Each finger of an air gripper swings 93.4 degrees on this shaft, driven at its middle by a rack of module 0.8 and 20 degrees whose pitch line runs 7.6 mm from the axis with up to 172 N. Going outward from mid-length, the same on both sides, it meets an O-ring that runs on 11 mm at 5.9 to 7.9 mm, a 10 x 15 x 4 bearing at 9 to 13, a loose spacer to 15.5, and an arm with a 10 mm bore to 22.5, driven by a 3 x 3 x 6 key. The shaft goes in endways through a 17 mm bore, a tooth must line up with the keys so that the finger can be timed, and it must be possible to pull it out again; 3,000 a year.

A pitch radius of 7.6 mm at module 0.8 means 19 teeth, enough to avoid undercut. Gear and shaft are one piece of C45, turned, keywayed, hobbed, induction hardened and ground.

The tips are turned to 16.6 mm, which leaves 0.2 mm all round in the bore. The tooth roots, at 13.2 mm, stand above the 11 mm seal lands, so the hob runs out freely. A cone down to 10.6 mm leads each land into its seal, and its end is the shoulder for the bearing.

Under the bearings the shaft is 10.01 mm for a press fit. The ends are 9.97 mm, so bearing and arm slide over them. The keyways are 1.8 mm deep and lie in line with a tooth. An M3 thread in each end takes a puller.

The model, in CadQuery:

```python
"""Pinion shaft."""

from math import acos, cos, pi, radians, sin, tan
import cadquery as cq

PITCH = {3: 0.5, 4: 0.7, 5: 0.8, 6: 1.0}  # ISO metric coarse
SINK = {3: 3.6, 4: 4.6, 5: 5.8, 6: 7.0}  # countersink at a thread's mouth
LEAD = 0.3
MODULE, TEETH, PRESSURE_ANGLE, GEAR_W, BACKLASH = 0.8, 19, 20, 9, 0.04
PITCH_R = MODULE * TEETH / 2
TIP_SHORT = 0.1  # the tips run 0.2 clear of the cross bore
TIP_R, ROOT_R = PITCH_R + MODULE - TIP_SHORT, PITCH_R - 1.25 * MODULE
TOOTH_PITCH = pi * MODULE
BEARING_BORE = 10
BEARING_Y = 9
JAW_Y = 45
SHAFT_D, SHAFT_END_D = BEARING_BORE, 9.97
JOURNAL_D = BEARING_BORE + 0.01  # m5
LAND_D, JOURNAL_END, RELIEF_D, RELIEF_W = 11, 13.5, 9.7, 0.8
LAND_LEAD_D, LAND_LEAD_L = 10.6, 0.75  # cone that starts inside the fitted shaft seal
CENTRE_M, CENTRE_THREAD, CENTRE_DEPTH = 3, 5, 7  # puller thread in each end, depth
KEY_W = 3
KEY_L = 6
KEY_DEPTH = 1.8
KEY_FLOOR = SHAFT_D / 2 - KEY_DEPTH


def tapped(body, face, size, thread, drilled):
    """A countersunk tapped hole in the middle of the selected end face."""
    return (
        body.faces(face).workplane().cskHole(size, SINK[size], 90, thread)
        .faces(face).workplane().hole(size - PITCH[size], drilled)
    )


def tooth_gap():
    """The gap between two involute teeth of the pinion, on +X."""
    alpha = radians(PRESSURE_ANGLE)
    base_r = PITCH_R * cos(alpha)
    at_base = (TOOTH_PITCH / 2 + BACKLASH) / (2 * PITCH_R) - (tan(alpha) - alpha)
    flank = []
    for k in range(7):
        r = base_r + (TIP_R + LEAD - base_r) * (k / 6) ** 2
        angle = at_base + tan(acos(base_r / r)) - acos(base_r / r)
        flank.append((r * cos(angle), r * sin(angle)))
    foot = (ROOT_R * cos(at_base), ROOT_R * sin(at_base))
    other_flank = [(x, -y) for x, y in flank]
    other_foot = (foot[0], -foot[1])
    return (
        cq.Sketch()
        .segment(other_foot, foot)
        .segment(foot, flank[0])
        .spline(flank)
        .segment(flank[-1], other_flank[-1])
        .spline(other_flank[::-1])
        .segment(other_flank[0], other_foot)
        .assemble()
        .vertices("<X")
        .fillet(0.3 * MODULE)
    )


def shaft_outline():
    """Half of the pinion shaft, (radius, z) from the gear out to the end."""
    end, land, journal, seat, face = JAW_Y / 2, LAND_D / 2, JOURNAL_D / 2, SHAFT_END_D / 2, GEAR_W / 2
    return [(TIP_R, face - LEAD), (TIP_R - LEAD, face), (land, face), (land, BEARING_Y - LAND_LEAD_L), (LAND_LEAD_D / 2, BEARING_Y),
            (RELIEF_D / 2, BEARING_Y), (RELIEF_D / 2, BEARING_Y + RELIEF_W), (journal, BEARING_Y + RELIEF_W), (journal, JOURNAL_END),
            (seat, JOURNAL_END), (seat, end - LEAD), (seat - LEAD, end), (0, end)]


half = shaft_outline()
shaft = (
    cq.Workplane("XZ")
    .polyline([(r, -z) for r, z in half[::-1]] + half)
    .close()
    .revolve(360, (0, 0, 0), (0, 1, 0))
)

# A tooth stands in line with the keyways
gap = cq.Workplane("XY").placeSketch(tooth_gap()).extrude(GEAR_W / 2, both=True)
for k in range(TEETH):
    shaft = shaft.cut(gap.rotate((0, 0, 0), (0, 0, 1), 180 + 180 / TEETH + k * 360 / TEETH))

keyways = (
    cq.Workplane("YZ", origin=(-KEY_FLOOR, 0, 0))
    .pushPoints([(0, -JAW_Y / 2), (0, JAW_Y / 2)])
    .slot2D(2 * KEY_L, KEY_W, 90)
    .extrude(-KEY_W)
)
shaft = shaft.cut(keyways)

for end_face in (">Z", "<Z"):
    shaft = tapped(shaft, end_face, CENTRE_M, CENTRE_THREAD, CENTRE_DEPTH)

result = shaft
```
